The free end of a floor robot's brush roller turns in this part, which stays still in the roller's frame.

- The roller ends in a hardened steel pin, 3 mm across, that sticks out 6.5 mm from its end face. It turns at 1,200 rpm.
- The frame's end wall is 1.8 mm thick. It starts 2.7 mm from that face at its lower edge, 13 mm under the roller's axis, and leans 0.6° toward the roller on its way up. It has a slot, open downward, 10.6 mm wide at its mouth and 10.2 mm at its top, which lies 5.1 mm above the roller's axis.
- A removable guard closes the slot from below, 5.1 mm under the axis.
- A jammed roller can press on the pin with up to 5 N.
- The user takes the roller out to cut hair off it, so the part must come away downward without tools.
- No oil: the place is full of dust and hair.
- One per robot, 100,000 a year.

A dry bearing at low load suits acetal on steel. The pin runs in a 3.15 mm bore that goes right through the part, with about 6.2 mm of the pin inside it. At 5 N the pressure is 5 / (3 × 6.2) = 0.27 MPa, and the surface speed is 0.19 m/s. That makes 0.05 MPa·m/s, low enough for acetal without oil.

The outside is a 10 mm square, 4.5 mm long. It slips into the slot, with 0.2 mm to spare at the narrow top, and can't turn there, so the wear stays on the bore and on the disc's face, where the roller's end rubs. The guard traps it from below, and with the guard off it drops out with the roller.

A disc 22 mm across and 2 mm thick sits between roller and wall. It is too large to pass through the slot, so it sets the part's place endways. At the disc's top edge, 24 mm above the wall's lower edge, the lean has taken 0.25 mm of the 2.7 mm, which leaves 0.45 mm of play in all. The shape comes out of a simple two-part mould.

The model, in build123d:

```python
"""Roller end cap. z runs along the roller's axis, outward from the disc's face on the roller's side."""

from build123d import *

WALL = 2
STEEP = 0.6


def rects(points, w, h, r=0, turn=0):
    with BuildSketch() as plan:
        with Locations(*points):
            RectangleRounded(w, h, r, rotation=turn) if r else Rectangle(w, h, rotation=turn)
    return plan.sketch


def discs(points, d):
    with BuildSketch() as plan:
        with Locations(*points):
            Circle(d / 2)
    return plan.sketch


def disc(d, at=(0, 0)):
    return discs([at], d)


def prism(sketches, z0, z1, draft=0, plane=Plane.XY):
    """Extrusions from z0, where they have the sketch's size, to z1; the draft narrows them on the way."""
    solids = []
    for sketch in sketches if isinstance(sketches, list) else [sketches]:
        for face in sketch.faces():
            with BuildPart():
                solid = extrude(face if face.normal_at().Z > 0 else -face, amount=abs(z1 - z0), taper=draft).solid()
            solids.append(plane.location * Pos(0, 0, z0) * (solid if z1 > z0 else solid.mirror(Plane.XY)))
    return solids


def pad(*feature, **how):
    add(prism(*feature, **how))


def pocket(*feature, **how):
    add(prism(*feature, **how), mode=Mode.SUBTRACT)


with BuildPart() as cap:
    pad(disc(22), 0, WALL)
    pad(rects([(0, 0)], 10, 10, 1), WALL, 6.5, STEEP)
    pocket(disc(3.15), 0, 6.5)

result = cap.part
```
